Two soft pump tubes run round a rotor, one above the other, and at the left front something must hold each by the stop on it, against a pull of up to 10 N, yet let a hand slip the tube in and out. From the rotor's axis, with y to the front, and from the base it stands on, the tubes pass near x = -23 at heights of 5.15 and 15.3, and their stops, 6.4 across and 2.5 thick, must bear at y = 47. Tubes are 3.7 to 4.7 mm outside, 2.9 mm screws come up through the base at (-43.5, 40.5) and (-34.5, 43.5), the rotor's discs have a radius of 34, spills and ethanol wet the part, and 2,000 are needed a year.

Because tube sizes vary, each slot is a wedge: 6.6 mm high at its mouth and 3 mm at its closed end. A 3.7 mm tube settles near x = -25 and a 4.7 mm one near x = -22. At both places the slot is lower than the 6.4 mm stop, so the stop can't pull through.

The stops sit in a recess in front of the face at y = 47. A lip 1.5 mm thick and 2.5 mm high at its inner edge keeps them from sliding out toward the middle. If the wedges ran on through it, at least 6.1 mm high, it would catch a 6.4 mm stop by only some 0.15 mm above and below. So the slots narrow to 5 mm where they pass through the lip; a 4.7 mm tube still slips through, and the lip catches the stop by 0.7 mm above and below. The side toward the rotor is slanted and stays some 12 mm clear of the discs.

The block is 21 mm high and moulded in acetal, which is slippery for the tube and unharmed by ethanol. It is cored from below under a 2.5 mm top, and the land between the slots is cored as well, to avoid sink marks. Two bosses, tied to the wall by ribs, take the screws. The outer corners are rounded by 2.5 mm for the hand.

CAD program (build123d, mm):

```python
"""Left holder. The tubes lie in two tapered slots, and their stops in the recess behind the lip. Drawn about the rotor's axis."""

from build123d import *

UP = (Align.CENTER, Align.CENTER, Align.MIN)
DRAFT = 0.5
TOP = 196
BASE_H = 27
BASE_TOP = TOP + BASE_H
THICK, PLAY, WALL = 10, 0.15, 2.5
LEVELS = [BASE_TOP + PLAY + i * (THICK + PLAY) for i in range(2)]
HOLDER_H, HOLDER_FACE, HOLDER_FRONT, TUBE_X = 21, 47, 51, 23
HOLDER_SCREWS = [(43.5, 40.5), (34.5, 43.5)]
SLOT_END, SLOT_LOW, SLOT_TAPER = TUBE_X + 4.2, 3, 9.5  # 6.6 high at the mouth, for tubes to 4.7 outside
SLOT_LIP = 5  # height through the lip: passes a 4.7 tube, but not a 6.4 stop
TUBE_HEIGHTS = [z + THICK / 2 - BASE_TOP for z in LEVELS]


def tube_slots():
    with BuildPart() as slots:
        with BuildSketch(Plane.YZ.offset(SLOT_END)):
            with Locations(*[(HOLDER_FACE - 4, z) for z in TUBE_HEIGHTS]):
                Rectangle(24, SLOT_LOW)
        extrude(amount=-SLOT_END, taper=-SLOT_TAPER)
        split(bisect_by=Plane.XZ.offset(-HOLDER_FACE))  # the wedges end at the lip
        with BuildSketch(Plane.YZ.offset(TUBE_X - 3)):  # narrower slots through the lip
            with Locations(*[(HOLDER_FACE + 2, z) for z in TUBE_HEIGHTS]):
                Rectangle(6, SLOT_LIP)
        extrude(amount=-10, taper=-DRAFT)
        with BuildSketch(Plane.YZ.offset(SLOT_END)):  # cores the land between them
            with Locations((HOLDER_FACE - 10, sum(TUBE_HEIGHTS) / 2)):
                Rectangle(12, 1.8)
        extrude(amount=-SLOT_END, taper=-DRAFT)
    return slots.part


side = -1

face = HOLDER_FACE
with BuildPart() as holder:
    with BuildSketch() as plan:
        Polygon((16.5, 43.5), (34.5, 33), (51.5, 33), (45.5, HOLDER_FRONT), (28, HOLDER_FRONT), (28, face), (18, face), (18, face + 2.5), (16.5, face + 2.5), align=None)
        fillet(plan.vertices().sort_by(Axis.X)[-3:], 2.5)
    extrude(amount=HOLDER_H, taper=DRAFT)
    with BuildSketch():  # cored underside
        Polygon((29.5, 38.5), (35, 35.5), (48, 35.5), (43.7, 48.5), (30.5, 48.5), (29.5, 45), align=None)
        with Locations(*HOLDER_SCREWS):
            Circle(3, mode=Mode.SUBTRACT)
        with Locations(*[(x + dx, y + dy) for (x, y), (dx, dy) in zip(HOLDER_SCREWS, ((3, 0), (0, 3)))]):  # ribs to the wall
            Rectangle(4.5, 4.5, mode=Mode.SUBTRACT)
    extrude(amount=HOLDER_H - WALL, taper=DRAFT, mode=Mode.SUBTRACT)
    with Locations(*HOLDER_SCREWS):
        Cone(1.2, 1, HOLDER_H - WALL, align=UP, mode=Mode.SUBTRACT)
    add(tube_slots(), mode=Mode.SUBTRACT)
    if side < 0:
        mirror(about=Plane.YZ, mode=Mode.REPLACE)

result = holder.part
```
